A vacuum gripper for 250 kg sheets tilts from flat to upright about this shaft, which hangs between two side walls.
- Bearings: two 6206, 30 x 62 x 16 mm, their inner faces 56.7 mm either side of the middle. Each needs a shoulder.
- The shaft may reach 75 mm from the middle at either end.
- Two 12.7 mm steel arms carry the gripper. They stand from 13 to 25.7 mm either side of the middle, are cut to suit the shaft and are permanently fixed to it.
- Load: 11 kN across the shaft through the arms, from the sheet, the gripper and the tilt cylinder together. The sheet's 2.45 kN of this may act up to 100 mm to one side.
- Motion: 93 degrees, slow, some 300 times a day.
- One per machine, 80 a year.

The arms are welded on, so the steel must weld well: S355. Stock bar of 38.1 mm is left as it is between the bearings, and only the ends are turned, each from a collet.

Half the load is 5.5 kN, and an off-centre sheet adds 1.9 kN to one bearing. That makes 7.4 kN, 45.3 mm from the middle of the nearer arm: 335 N m over 5,430 mm³ gives 62 MPa beside the arms' welds, low enough for a weld that is loaded some 300 times a day.

The journals are 30.015 mm, a light press in the bearings, and 18 mm long, so they pass right through the 16 mm rings. At their shoulder the bending is only 7.4 kN x 8 mm = 59 N m, or 22 MPa, so the step down from 38.1 mm costs nothing. The step itself locates the bearing. Both ends are equal, and the whole shaft is 149.4 mm long.

The part in FreeCAD (millimetres):

```python
"""Tilt shaft."""

import FreeCAD as App
import Part
from FreeCAD import Vector

B21306 = (30, 72, 19)
JOURNAL = B21306[0] + 0.015
TOOL_HALF = 66.675

TILT_SHOULDER = TOOL_HALF - 10
TILT_END = TILT_SHOULDER + 18

body = Part.makeCylinder(38.1 / 2, 2 * TILT_SHOULDER, Vector(0, 0, -TILT_SHOULDER))
journals = Part.makeCylinder(JOURNAL / 2, 2 * TILT_END, Vector(0, 0, -TILT_END))
shaft = body.fuse(journals).removeSplitter()

# Chamfers on the shaft's ends
ends = [e for e in shaft.Edges if abs(e.CenterOfMass.z) > TILT_END - 0.01]
shaft = shaft.makeChamfer(1, ends)

# Chamfers on the shoulders' outer edges
shoulders = [e for e in shaft.Edges
             if isinstance(e.Curve, Part.Circle) and abs(e.Curve.Radius - 38.1 / 2) < 0.01]
shaft = shaft.makeChamfer(0.5, shoulders)

result = shaft
Part.show(result)
```
